When a gripper is bolted to a robot's tool face, this part centres it. The tool face has an 80 H7 recess, 8 mm deep; the gripper's plate lies flat against the face, is 12 mm thick and has a reamed 16 mm hole on the same axis. Six screws and a dowel carry the load and the torque, so only location is asked, but it must survive repeated tool changes in a dusty foundry. One goes on each gripper, 1,000 a year.

Turning the centring rim out of the gripper's plate would mean machining 6 mm off its whole face. A separate disc with a stub is a few minutes' work on a lathe.

The rim is 79.96 mm, a close sliding fit in the 80 H7 recess, and 6 mm high, so it stays 2 mm off the recess floor and the two flat faces always meet first. The stub is 16.04 mm, a press fit in the 16 mm hole. It is 11 mm long and ends 1 mm inside the plate.

Stub and rim are turned in one chucking, because any error between them shifts the whole gripper. Small chamfers lead both diameters in. C45 bar resists knocks from tool changes better than mild steel, and needs no hardening for a part that only locates.

The part in build123d (millimetres):

```python
"""Tool spigot."""

from collections import namedtuple
from build123d import *

X = Vector(1, 0, 0)
Z = Vector(0, 0, 1)
Key = namedtuple("Key", "width height in_shaft in_hub")
KEY = {19: Key(6, 6, 3.5, 2.8), 35: Key(10, 8, 5, 3.3), 40: Key(8, 7, 4, 3.3)}  # DIN 6885
KEY_LENGTH = 20
SLIP = 0.04
TIGHT = 0.04
LEAD = 0.5
TOOL_BORE = 80
ADAPTER_THICK = 12
TOOL_SPIGOT_HIGH = 6
TOOL_SPIGOT_STUB = 16


def outline(points):
    """A face through (x, y) or (x, y, corner radius)."""
    if sum(a[0] * b[1] - b[0] * a[1] for a, b in zip(points, points[1:] + points[:1])) < 0:
        points = points[::-1]
    with BuildSketch() as sketch:
        Polygon(*[p[:2] for p in points], align=None)
        for x, y, radius in (p for p in points if len(p) > 2):
            fillet(sketch.vertices().sort_by_distance((x, y, 0))[0], radius)
    return sketch.face()


def stepped(*steps, lead=LEAD):
    """(radius, z) along rising z through (diameter, from, to), its two ends chamfered; a negative lead suits a bore."""
    line = [p for d, z0, z1 in steps for p in ((d / 2, z0), (d / 2, z1))]
    (r0, z0), (r1, z1) = line[0], line[-1]
    return [(r0 - lead, z0), (r0, z0 + abs(lead)), *line[1:-1], (r1, z1 - abs(lead)), (r1 - lead, z1)] if lead else line


class Round(namedtuple("Round", "outside inside grooves", defaults=((), ()))):
    """A turned piece: its outside and its bore as (radius, z), and circlip grooves as (seat, groove diameter, from, to)."""

    def section(self):
        inside = self.inside or [(0, self.outside[0][1]), (0, self.outside[-1][1])]
        with BuildSketch() as half:
            add(outline([*self.outside, *inside[::-1]]))
            for seat, groove, z0, z1 in self.grooves:
                with Locations((seat / 2, (z0 + z1) / 2)):
                    Rectangle(abs(seat - groove), z1 - z0, mode=Mode.SUBTRACT)
        return Plane.XZ * half.face()


def cuts(features):
    return [solid for feature in features.values() for solid in feature.solids()]


def key_shape(d, length=KEY_LENGTH):
    """A form A key, its underside on z = 0."""
    with BuildPart() as key:
        with BuildSketch():
            SlotOverall(length, KEY[d].width)
        extrude(amount=KEY[d].height)
    return key.part


def key_seat(d, z):
    """Where a key lies in a shaft along Z, toward +X."""
    return Plane((d / 2 - KEY[d].in_shaft, 0, z), x_dir=Z, z_dir=X).location


TOOL_SPIGOT = Round(stepped((TOOL_SPIGOT_STUB + TIGHT, 1 - ADAPTER_THICK, 0), (TOOL_BORE - SLIP, 0, TOOL_SPIGOT_HIGH)))  # for the recess of ISO 9409-1-125-6-M10
shape = TOOL_SPIGOT
features = None
key = None
keys = ()

with BuildPart() as piece:
    revolve(shape.section(), Axis.Z)
    if features:
        add(cuts(features), mode=Mode.SUBTRACT)
    for z in keys:
        add(key_seat(key, z) * key_shape(key), mode=Mode.SUBTRACT)

result = piece.part
```
